Design the root of the swinging jaw in a locking hand clamp. It turns between the cheeks of a fixed handle, carries a long arm and is pushed shut by a second handle. Positions are in mm from its own pivot, x rearward and y toward the fixed jaw.

- Pivot: 6 mm rivet at (0, 0), cheeks 8.5 mm apart, load 4.8 kN. The jaw swings through at least 27 degrees.
- Second handle: a fork 8.5 mm wide inside, on a 6 mm rivet at (-10, -35) that must turn freely, load 4.6 kN. With the clamp shut, the fork's floor begins 11.5 mm behind that rivet; wide open, it stops against the root.
- Arm: a channel 7.2 mm wide inside, on fixed 6 mm rivets at (-36.0, -52.5) and (-52.0, -52.1). It is open toward the fixed jaw, with its edges 9 mm above the rivet line and the inside of its back 11.2 mm below, and ends 8 mm behind the rear rivet.
- Tip load: 500 N in -y at x = -281.
- Return spring: a loop of 1 mm wire, 4 mm inside, hooked near (-0.9, -19.2) and pulling toward (62, -1.4).
- Oiled occasionally, in dust and damp. Yearly need: 20,000.

Two free pivots, a fixed arm joint and a spring hook all lie in one plane, so a flat drop forging suits: 42CrMo4, hardened, with the sides ground to 8.3 mm. That leaves 0.2 mm of running play between the cheeks and in the fork.

The pivot holes are 6.2 mm for free turning and the arm holes 6.1 mm. The highest stress is in the tang at the rear arm rivet: 500 N x 245 mm = 122 Nm, or about 330 MPa on a 7 x 18.5 mm section less its hole. Round the pivots the body is broader.

The spring loop can't reach round 8.3 mm of steel. I forge a groove into each side, leaving a 2.4 mm web with a 3.5 mm hole. The grooves run rearward, 3 degrees off the x axis, and widen outward, so the loop can swing as the jaw opens and the forging leaves its die.

The model, in CadQuery:

```python
"""Moving root. The origin is 6.5 mm from its pivot in the fixed handle, toward the fixed jaw."""

import math

import cadquery as cq

PIVOT_A = (0, -6.5)  # moving root in the fixed handle
PIVOT_B = (-10, -41.5)  # moving handle on the moving root
RIVET_D = 6
TIGHT_HOLE, PIVOT_HOLE = RIVET_D + 0.1, RIVET_D + 0.2
ARM_L = 243
ARM_BACK = 13
ARM_EDGE = -9
RIVET_SPAN, RIVET_PITCH, ARM_TILT = 227, 16, 1.5
ARM_HOLES = [(x, 0) for x in (RIVET_SPAN / 2, RIVET_SPAN / 2 - RIVET_PITCH)]
LOWER_ARM = cq.Plane(
    origin=(-149.5, -56, 0),
    xDir=(math.cos(math.radians(ARM_TILT)), -math.sin(math.radians(ARM_TILT)), 0),
    normal=(0, 0, -1),
)
CHANNEL = 8.5
TANG_T = 7
DRAFT = 5
EDGE_R = 1.5
ROOT_T = CHANNEL - 0.2
TANG_X, TANG_TOP, TANG_PLAY = RIVET_SPAN / 2 - RIVET_PITCH - 8.5, 9.5, 0.3  # in the arm's frame
MOVING_ROOT = [(-16.5, -69, 20), (-10, -49.5, 4), (-3, -47, 5), (4, -19, 20), (12, -4, 7.5), (0, 4.5, 8), (-20.5, -8, 6), (-31, -50, 7)]
SPRING_EYE, EYE_D = (-0.9, -25.7), 3.5  # hole for the return spring's loop
EYE_WEB, GROOVE_L, GROOVE_W, GROOVE_ANGLE = 2.4, 10.5, 3.2, 3  # grooves in which the spring's plain loop swings


def profile(corners):
    """A face from corners (x, y, radius)."""
    points = [(x, y) for x, y, r in corners]
    face = cq.Sketch().polygon([*points, points[0]])
    for x, y, r in corners:
        face = face.reset().vertices(cq.selectors.NearestToPointSelector((x, y, 0))).fillet(r)
    return face.reset()


def placed(frame, points):
    """Points given in that frame."""
    return [frame.toWorldCoords(p).toTuple()[:2] for p in points]


def drill(points, d):
    """Through holes, as a tool to cut with."""
    return cq.Workplane("XY").pushPoints(points).circle(d / 2).extrude(ROOT_T, both=True)


def forging(corners, thick):
    """A flat drop forging, drafted from the parting plane, with round edges."""
    return (
        cq.Workplane("XY")
        .placeSketch(profile(corners))
        .extrude(thick / 2, taper=DRAFT)
        .faces(">Z")
        .edges()
        .fillet(EDGE_R)
        .mirror("XY", union=True)
    )


def root_forging(arm, corners, thick):
    """A jaw root, its tang thinned to enter that arm."""
    tang = [(x, y, 2.5) for x, y in placed(arm, [(TANG_X, ARM_EDGE), (TANG_X, TANG_TOP)])]
    x0, x1, y0, y1 = TANG_X - 5, ARM_L / 2 + TANG_PLAY, ARM_EDGE - TANG_PLAY, ARM_BACK + 5
    step = (
        cq.Workplane(arm)
        .workplane(offset=TANG_T / 2)
        .center((x0 + x1) / 2, (y0 + y1) / 2)
        .rect(x1 - x0, y1 - y0)
        .workplane(offset=2)
        .rect(x1 - x0 + 4, y1 - y0 + 4)
        .loft(ruled=True)
    )
    return forging(tang + corners, thick).cut(step).cut(step.mirror("XY"))


def moving_root_forging():
    flare = ROOT_T / 2 * math.tan(math.radians(2 * DRAFT))
    groove = (
        cq.Workplane("XY", origin=(*SPRING_EYE, EYE_WEB / 2))
        .transformed(rotate=(0, 0, GROOVE_ANGLE))
        .center((GROOVE_L - GROOVE_W) / 2, 0)
        .slot2D(GROOVE_L, GROOVE_W)
        .workplane(offset=ROOT_T / 2)
        .slot2D(GROOVE_L + 2 * flare, GROOVE_W + 2 * flare)
        .loft(ruled=True)
    )
    return root_forging(LOWER_ARM, MOVING_ROOT, ROOT_T).cut(groove).cut(groove.mirror("XY"))


result = (
    moving_root_forging()
    .cut(drill(placed(LOWER_ARM, ARM_HOLES), TIGHT_HOLE))
    .cut(drill([PIVOT_A, PIVOT_B], PIVOT_HOLE))
    .cut(drill([SPRING_EYE], EYE_D))
)
```
